Design the left forearm and hand of a toy-sized robot, in one piece that reads as a curled hand. The elbow axis is z, with z = 0 midway between the fork's faces; x runs toward the finger tip; mm.

- Elbow: a servo in the upper arm's holder. On one side a peg 7 across ends at z = -15.8, on a floor at z = -12.8. On the other the spline's tip is at z = 17.7.
- The holder's end sweeps a radius of 12.5, and the elbow bends 90 degrees each way.
- A separate driven cheek lies on the plane z = 16.3. It is 3.5 thick and has a mortise 1.5 x 4.5, 1.6 deep, at x = 17.3, and holes for 1.7 x 8 screws at y = ±4.2.
- Finger tip at about x = 49, to carry 50 g and take a push of 5 N along the elbow axis.
- As light as possible, since the shoulder lifts it. 5,000 a year.

From peg end to spline tip is 33.5 mm, more than the 32.6 between the fork's faces, so only one cheek can be part of the hand. I mould the undriven one in, 3 mm thick, with a ring bored 7.25 mm for the peg. The driven cheek is screwed on last.

The hand is an ABS tube, open along the elbow axis. Outside and inside are drafted the same way, so the wall beside the hollow stays near 1.5 mm over the whole depth and the mould needs no slide for the hollow.

The body starts at x = 15.2, which clears the holder's sweep by 2.7 mm. Its root is thicker, to hold a tenon and two pilots for the driven cheek, and a notch between the pilots takes out the middle of the lump. That alone would leave two solid posts 4.4 mm square below the pilots, which would sink beside walls of 1.5 mm. So the notch widens to y = ±4.8 from the undriven side up to z = 9.7, which leaves 1.5 mm under the pilots. The finger is solid beyond x = 42, and at 4 mm thick it would sink too. It steps in past a knuckle to 2.5 mm, which the draft thins to 1.7 mm at the driven side. The wider notch and the thinner finger save about 0.8 g that the shoulder would lift for nothing. A push of 5 N at the tip loads the peg with 5 × 49 / 29 = 8.4 N.

The part in CadQuery (millimetres):

```python
"""Left forearm."""

import math
import cadquery as cq

DRAFT = 0.7
SLOPE = math.tan(math.radians(DRAFT))
WALL = 1.5
LEAD_IN = 0.3
PILOT_D = 1.36
PILOT_DEPTH = 5.1
PEG_D = 7
PEG_PLAY = 0.25
RING_D = 11
RING_H = 3.2
FORK = 16.3
SCREW_Y = 4.2
TENON_T = 1.4
TENON_W = 4.4
TENON_H = 1.4
CHEEK_REACH = 17.3
FOREARM = 49
IDLER_T = 3
FOREARM_OUTLINE = [(15.2, -6.4, 0.8), (28.8, -7, 4), (34.8, -2.2, 4), (43.2, -1.8, 4), (48, -3.6, 1), (FOREARM + 0.4, -1.45, 1), (44.3, 0.45, 2), (43, 3, 1.5), (35, 4.3, 20), (19.5, 6.3, 10), (15.2, 6.4, 0.8)]
FOREARM_HOLLOW = [(19.6, -5.1), (28.3, -5.5, 2.5), (34.2, -0.7, 5), (42, -0.45), (42, 1.6), (35, 2.8, 15), (19.6, 4.7)]
FOREARM_NOTCH = [(21, 2), (16.7, 2), (16.7, -2), (21, -2)]
FOREARM_ROOT = [(21, 4.4), (16.6, 4.8), (16.6, -4.8), (21, -4.9)]  # widens the notch below the pilots


def outline(points, z):
    """A polygon at height z; a third number rounds that corner."""
    sketch = cq.Sketch().polygon([p[:2] for p in [*points, points[0]]])
    for x, y, radius in (p for p in points if len(p) > 2):
        corner = cq.selectors.NearestToPointSelector((x, y, 0))
        sketch = sketch.reset().vertices(corner).fillet(radius)
    return cq.Workplane("XY", origin=(0, 0, z)).placeSketch(sketch.reset())


def pilots(places, origin, d=PILOT_D):
    """Blind screw pilots under the origin's level."""
    return (
        cq.Workplane("XY", origin=origin)
        .pushPoints(places)
        .circle((d + PILOT_DEPTH * SLOPE) / 2)
        .extrude(-PILOT_DEPTH, taper=DRAFT)
    )


def tenon(origin):
    """Stands on the root's end, between its two pilots, which lie along y."""
    x, y, z = origin
    straight = cq.Workplane("XY", origin=origin).rect(TENON_T, TENON_W).extrude(TENON_H - LEAD_IN)
    tip = (
        cq.Workplane("XY", origin=(x, y, z + TENON_H - LEAD_IN))
        .rect(TENON_T, TENON_W)
        .extrude(LEAD_IN, taper=35)
    )
    return straight.union(tip)


def idler_ring():
    """The bearing for a holder's peg, on the cheek's inner face."""
    r, outer = (PEG_D + PEG_PLAY) / 2, RING_D / 2
    return (
        cq.Workplane("XZ", origin=(0, 0, -FORK))
        .polyline([(r, -0.2), (outer, -0.2), (outer - 0.1, RING_H), (r + LEAD_IN, RING_H), (r, RING_H - LEAD_IN)])
        .close()
        .revolve(360, (0, 0), (0, 1))
    )


def make_left_forearm():
    """A hollow hand, moulded in one with the elbow's idler cheek."""
    inner, r = -FORK, RING_D / 2 + 0.3
    forearm = outline(FOREARM_OUTLINE, inner).extrude(2 * FORK, taper=DRAFT)
    cheek = [(-r, -r, r - 0.5), (*FOREARM_OUTLINE[0][:2], 50), *FOREARM_OUTLINE[1:-1], (*FOREARM_OUTLINE[-1][:2], 10), (-r, r, r - 0.5)]
    forearm = forearm.union(outline(cheek, inner).extrude(-IDLER_T, taper=DRAFT))
    outer = inner - IDLER_T
    forearm = (
        forearm
        .cut(outline(FOREARM_HOLLOW, outer).extrude(2 * FORK + IDLER_T, taper=DRAFT))
        .cut(outline(FOREARM_NOTCH, outer).extrude(2 * FORK + IDLER_T - WALL, taper=DRAFT))
        .cut(outline(FOREARM_ROOT, outer).extrude(2 * FORK + IDLER_T - PILOT_DEPTH - WALL, taper=DRAFT))
        .union(idler_ring())
        .cut(cq.Workplane("XY", origin=(0, 0, inner)).circle(1).extrude(-IDLER_T))
    )
    # Where a plate is screwed on.
    bar_end = (CHEEK_REACH, 0, FORK)
    return forearm.union(tenon(bar_end)).cut(pilots([(0, -SCREW_Y), (0, SCREW_Y)], bar_end))


result = make_left_forearm()
```
